- Keeps a small diaphragm pump from shaking the case it lies in, and holds it without rattle.
- Datum: the front face of the pump's head, which is 27 mm across and 26 mm long. The nozzles are on that face, and a thinner motor follows behind.
- Two cradle ribs, 1.2 mm thick, stand under the head, 3.5 and 22.5 mm behind its front face. A hoop closes over the top between 1.5 and 24.5 mm.
- Ribs and hoop have a radius of 14.9 mm about the pump's axis.
- The pump weighs 65 g and runs for up to 15 minutes at a time.
- 20,000 a year.

Between the head's radius of 13.5 mm and the cradle's 14.9 mm there is 1.4 mm. Foam 2 mm thick is squeezed by 30 % there as long as the pump is centred, but it sinks a little. Seen from above, the hoop presses on 29 x 23 = 667 mm² of foam, and the two ribs bear on only 2 x 25 x 1.2 = 60 mm². If the foam's push grows evenly with its squeeze, the two balance when the pump has sunk by 0.6 x (667 - 60) / (667 + 60) = 0.5 mm. The foam is then squeezed by about 55 % on the ribs and 5 % under the hoop. The pump's 65 g add 0.64 N / 60 mm² = 11 kPa on the ribs. The foam must push back with more than that at 60 % squeeze, or the pump sinks clear of the hoop and rattles. Whether such a foam holds the pump without rattle, and is still soft enough on the ribs to take up the shaking, must be tried with a pump running in a printed case, before the case's mould is cut and the foam is ordered. If it fails, more ribs of 1.2 mm must be set between the two; thicker ones would leave sink marks on the outside of the case.

I die-cut it as a flat strip and stick it round the head before the pump goes in. The strip is 24 mm wide. Set 1 mm back from the front face, it reaches from 1 to 25 mm and so lies under both ribs and the whole hoop, yet stays on the 26 mm head. It wraps 350°, which leaves a gap of about 2.4 mm at the pump's surface. The ends then never overlap and make a hard lump, even if the strip is cut or laid a little long.

CAD program (CadQuery, mm):

```python
"""Pump foam, drawn as it lies round the head but not yet squeezed.
Z is the pump's axis and runs back toward the motor; z = 0 lies 1 mm behind the head's front face."""

import cadquery as cq

PUMP_HEAD_R = 13.5
SLEEVE_FOAM, FOAM_WIDTH, FOAM_WRAP = 2, 24, 350


foam = (
    cq.Workplane("XZ")
    .moveTo(PUMP_HEAD_R, 0)
    .rect(SLEEVE_FOAM, FOAM_WIDTH, centered=False)
    .revolve(FOAM_WRAP, (0, 0, 0), (0, 1, 0))
)

result = foam
```
